- Job: the first idle gear between a small motor and the drive wheel of a robot vacuum. It takes the motor's 13 teeth to 30, and drives the next wheel with 13 of its own.
- Datum: the gearbox's inner wall; heights run from there to the opposite wall at 10.6 mm.
- It turns on a fixed 2 mm steel pin.
- Motor pinion: acetal, module 0.5, centre 10.75 mm away, teeth from 0.6 to 6.0 mm.
- Next gear: acetal, centre 13 mm away. Its 39-tooth wheel, module 0.5, lies from 5.8 to 9.8 mm; below that its own pinion has a tip radius of 4.65 mm.
- Speed about 2,000 rpm; 6.2 N on the output teeth at peak.
- Greased, closed box.
- 120,000 a year.

Both neighbours are acetal, so this gear is PA6: unlike plastics wear each other less. Wheel and pinion are moulded as one piece, which keeps them in line and needs no joint.

The wheel's face is 4 mm wide. Its tip radius is 7.83 mm, which passes the next gear's 4.65 mm pinion with 0.5 mm to spare at 13 mm centres. The 13-tooth pinion is shifted outward and the wheel inward by the same amount. That thickens the small teeth and keeps the centres standard. At 6.2 N over 3.9 mm of mesh, tooth bending is about 6.2 / (3.9 × 0.5 × 0.3) = 11 MPa.

The gear is 10 mm long in a 10.6 mm space, with a 2.2 mm bore chamfered at both ends. A 3.6 mm thrust ring stands 0.6 mm beyond the pinion's end. The mould's gate is on that lower face, so its stub does not take the thrust. A hollow in the wheel leaves a 2 mm web.

The part in CadQuery (millimetres):

```python
"""First gear. z = 0 is the hub's end on the wheel's side; with the end play shared equally it lies 0.3 mm from the gearbox's inner wall, and z runs toward the opposite wall."""

import math
import cadquery as cq

PIN_BORE = 2.2
LEAD_IN = 0.3
GEAR_SHIFT, GEAR_BACKLASH, PINION_TEETH = 0.3, 0.24, 13
STAGES = [(0.5, 30), (0.5, 39), (0.6, 40), (0.7, 35)]  # module and teeth of each stage's wheel; a spur first stage
GEAR_H = 10
GEAR_FACE = 4
GEAR_HUB = 0.5
THRUST_RING, GATE_SINK = 3.6, 0.6  # the face that has the gate lies this far behind the thrust ring


def polar(radius, angle):
    return radius * math.cos(math.radians(angle)), radius * math.sin(math.radians(angle))


def gear_outline(module, teeth, z):
    """Involute teeth of 20 degrees, one of them on +x. Pinions are shifted out and wheels in, so centres stay standard."""
    shift = GEAR_SHIFT if teeth <= PINION_TEETH else -GEAR_SHIFT
    pitch, pressure = module * teeth / 2, math.radians(20)
    base, tip, root = pitch * math.cos(pressure), pitch + module * (0.95 + shift), pitch - module * (1.25 - shift)
    involute = lambda a: math.tan(a) - a
    thick = module * (math.pi / 2 + 2 * shift * math.tan(pressure) - GEAR_BACKLASH / 2)
    half = lambda r: math.degrees(thick / (2 * pitch) + involute(pressure) - involute(math.acos(min(base / r, 1))))
    step = 360 / teeth
    outline = cq.Workplane("XY", origin=(0, 0, z)).moveTo(*polar(root, -half(root)))
    for k in range(teeth):
        rising, falling = ([polar(r, k * step + way * half(r)) for r in (root, (root + tip) / 2, tip)] for way in (-1, 1))
        if k:
            outline = outline.lineTo(*rising[0])
        outline = outline.threePointArc(rising[1], rising[2]).lineTo(*falling[2]).threePointArc(falling[1], falling[0])
    return outline.close()


def wheel_of_stage(stage, z0, z1, hub):
    """A toothed rim on a thin web; the hollow opens toward z0."""
    module, teeth = STAGES[stage]
    hollow = cq.Workplane("XY", origin=(0, 0, z0)).circle(module * (teeth - 7) / 2).circle(hub / 2).extrude(2)
    return gear_outline(module, teeth, z0).extrude(z1 - z0).cut(hollow)


stage = 0

wheel = wheel_of_stage(stage, GEAR_HUB, GEAR_HUB + GEAR_FACE, 5.5)
pinion = gear_outline(STAGES[stage + 1][0], PINION_TEETH, GEAR_HUB + GEAR_FACE).extrude(GEAR_H - GATE_SINK - GEAR_HUB - GEAR_FACE)
thrust_ring = cq.Workplane("XY", origin=(0, 0, GEAR_H - GATE_SINK)).circle(THRUST_RING / 2).extrude(GATE_SINK)
hub = cq.Workplane("XY").circle(5.5 / 2).extrude(GEAR_HUB)

gear = (
    wheel.union(pinion)
    .union(thrust_ring)
    .union(hub)
    .cut(cq.Workplane("XY").circle(PIN_BORE / 2).extrude(GEAR_H))
    .faces("<Z or >Z")
    .edges(cq.selectors.RadiusNthSelector(0))
    .chamfer(LEAD_IN)
)

result = gear
```
